On the fixed axle of a hoe's soil disc, a lock nut clamps two 6205 bearings. This part goes between nut and outer bearing. With the bearing's outer face as zero, the axle has a 16 mm thread relief up to 4.5 mm, then an M20 thread up to 34.5 mm. The nut is 24 mm high. The inner ring is 33.6 mm across at its shoulder, and the outer ring and hub turn round the part. So does a cap of 42 mm inside diameter, which keeps most of the dirt out. We need 120 a year.

Set straight against the bearing, the nut would have its first 4.5 mm over the relief, where there is no thread to hold it. The part must therefore be longer than 4.5 mm, yet leave room for a 24 mm nut before the thread ends at 34.5 mm. At 8 mm long it puts the nut from 8 to 32 mm: all of it on thread, with 2.5 mm of stud showing.

The diameter follows from the bearing. At 32 mm it presses on the fixed inner ring and stays off the seal and the turning outer ring. It has 5 mm of air all round inside the cap. The hole is 20.5 mm, to pass the thread.

A standard washer is too thin and too wide, so I turn this one from S355 bar. The two outer edges are broken by 0.5 mm, those of the hole are drawn square, and it is zinc plated.

The model, in CadQuery:

```python
"""Axle washer. Bridges the thread's relief, and bears on the inner ring only."""

import cadquery as cq

CLEAR = {4: 4.5, 5: 5.5, 6: 6.6, 8: 9, 10: 11, 12: 13, 16: 17, 20: 20.5}  # holes for bolts
FINE_BREAK = 0.5
DISC_SHOULDER = 32
AXLE_WASHER = (DISC_SHOULDER, 8)

diameter, length = AXLE_WASHER

result = (
    cq.Workplane("XY")
    .circle(diameter / 2)
    .extrude(length)
    .edges("%CIRCLE")
    .chamfer(FINE_BREAK)
    .faces(">Z")
    .workplane(origin=(0, 0, length))
    .hole(CLEAR[20])
)
```
